Four small supports hold a circuit board behind the face of a robot. Each stands between two parallel faces 12 mm apart.

- On one side is a 3 mm ABS panel with a 6.1 mm hole on the support's axis. Its far side lies against a smoked window, so nothing may come through.
- On the other side is the board, 1.6 mm thick, with a 3.2 mm hole on the same axis. It must come off for repair with a screwdriver.
- Stay within 16 mm diameter, to keep clear of the board's parts.

The board weighs about 0.1 kg, and the robot rolls over door sills. Quantity: 480 a year.

The support stays on the panel and the board comes off, so the two ends differ: one is bonded, the other takes a screw.

ABS is chosen because it bonds well to the ABS panel. The shape is round throughout, so it is turned from bar, which needs no mould at 480 a year.

The body is 10 mm in diameter and 12 mm long, the distance between the faces. A 6 mm peg sets it in the panel's hole with 0.1 mm of play. At 2.5 mm long, the peg ends 0.5 mm short of the window. The ring around it, 10 mm outside and 6 inside, is the glue face and sets the post square.

From the other end a 2.3 mm pilot runs 10 mm deep for a 2.9 × 9.5 thread-forming screw. Through the 1.6 mm board the screw goes 7.9 mm in, so it never bottoms. A quarter of 0.1 kg on each post is no load to speak of.

The model, in build123d:

```python
"""Board post."""

from functools import cache
from build123d import *

LEAD_IN = 0.5
PILOT = 2.3  # for 2.9 thread-forming screws
PEG = (6, 2.5)
BOARD_POST = (10, 12)
STANDING = (Align.CENTER, Align.CENTER, Align.MIN)
HANGING = (Align.CENTER, Align.CENTER, Align.MAX)


def drill(places, diameter, depth):
    """Holes that start at the places and run down their z."""
    with Locations(*places):
        Cylinder(diameter / 2, depth, align=HANGING, mode=Mode.SUBTRACT)


@cache
def peg():
    with BuildPart() as pin:
        Cylinder(PEG[0] / 2, PEG[1], align=STANDING)
        chamfer(pin.edges().sort_by(Axis.Z)[-1], LEAD_IN)
    return pin.part


def pegs(places):
    """Pegs that stand on the places."""
    pin = peg()
    with Locations(*places):
        add(pin)


BOARD_POST_HOLE = 10

with BuildPart() as post:
    Cylinder(BOARD_POST[0] / 2, BOARD_POST[1], align=STANDING)
    pegs([(0, 0, BOARD_POST[1])])
    drill([Rot(180, 0, 0)], PILOT, BOARD_POST_HOLE)

result = post.part
```
